- Holds the emergency stop button on an exoskeleton's backpack, where a helper can hit it from above.
- The button fits a standard 22.3 mm panel hole. Its head is 34 mm across and its contact block, below the panel, 27 mm.
- It mounts on the outer face of a flat aluminium plate 4 mm thick. Two M4 screws come through that plate from behind, 16 mm apart and 20 mm below the button's seat.
- The rear of the plate is closed off once the pack is on, so the threads must be held on the bracket.
- The plate's side edge is 16 mm from the button's centre line.
- A palm strikes with up to 200 N, straight down.
- Two a year.

A button struck from above needs a level shelf on an upright plate, so the bracket is a simple angle: laser-cut 5052-H32, 3 mm thick, with one 90 degree bend of 4 mm inside radius. This alloy bends at that radius without cracking.

The button's centre stands 25 mm from the plate. Its head then clears the plate by 8 mm, and the contact block clears the bracket's upright leg by 8.5 mm. A 200 N blow bends that leg most at its two holes, with 200 × 25/(21.2 × 3²/6) = 157 MPa, against a yield of about 190.

The bracket is 32 mm wide, so it ends flush with the plate's side edge and leaves 4.85 mm beside the 22.3 mm hole. The shelf runs 17 mm past the hole's centre, level with the button's head.

Two 5.4 mm holes in the upright leg take M4 clinch nuts, so the screws can be driven from behind without a second tool. The edges are tumbled smooth.

The part in CadQuery (millimetres):

```python
"""Stop bracket. The upright leg lies on z = 0, the plate's outer face; y points up, and the button's seat is at y = 27. STOP_AT is the button's place on the plate."""

import cadquery as cq

SHEET_T = 3
SHELF_FLANGE = 20
ANGLE_HOLE = 7
ANGLE_BEND = 4
CLINCH_HOLE = 5.4
STOP_AT, STOP_BRACKET_W, STOP_HOLE, STOP_OUT = (104, 322), 32, 22.3, 25  # IEC 60947-5-1 panel hole

ANGLE_FACE = SHELF_FLANGE + ANGLE_BEND
STOP_SCREWS = [(STOP_AT[0] + x, STOP_AT[1] - SHEET_T - ANGLE_FACE + ANGLE_HOLE) for x in (-8, 8)]


def make_stop_bracket():
    seat, end = ANGLE_FACE + SHEET_T, STOP_OUT + 17
    bend_end = SHEET_T + ANGLE_BEND
    bracket = (
        cq.Workplane("YZ")
        .moveTo(0, 0)
        .lineTo(SHELF_FLANGE, 0)
        .tangentArcPoint((seat, bend_end), relative=False)
        .lineTo(seat, end)
        .lineTo(ANGLE_FACE, end)
        .lineTo(ANGLE_FACE, bend_end)
        .tangentArcPoint((SHELF_FLANGE, SHEET_T), relative=False)
        .lineTo(0, SHEET_T)
        .close()
        .extrude(STOP_BRACKET_W / 2, both=True)
        .edges("(|Z and <Y) or (|Y and >Z)")
        .fillet(4)
    )
    screw_holes = (
        cq.Workplane("XY")
        .pushPoints([(x - STOP_AT[0], ANGLE_HOLE) for x, _ in STOP_SCREWS])
        .circle(CLINCH_HOLE / 2)
        .extrude(SHEET_T)
    )
    button_hole = (
        cq.Workplane("XZ", origin=(0, seat, STOP_OUT))
        .circle(STOP_HOLE / 2)
        .extrude(SHEET_T)
    )
    return bracket.cut(screw_holes).cut(button_hole)


result = make_stop_bracket()
```
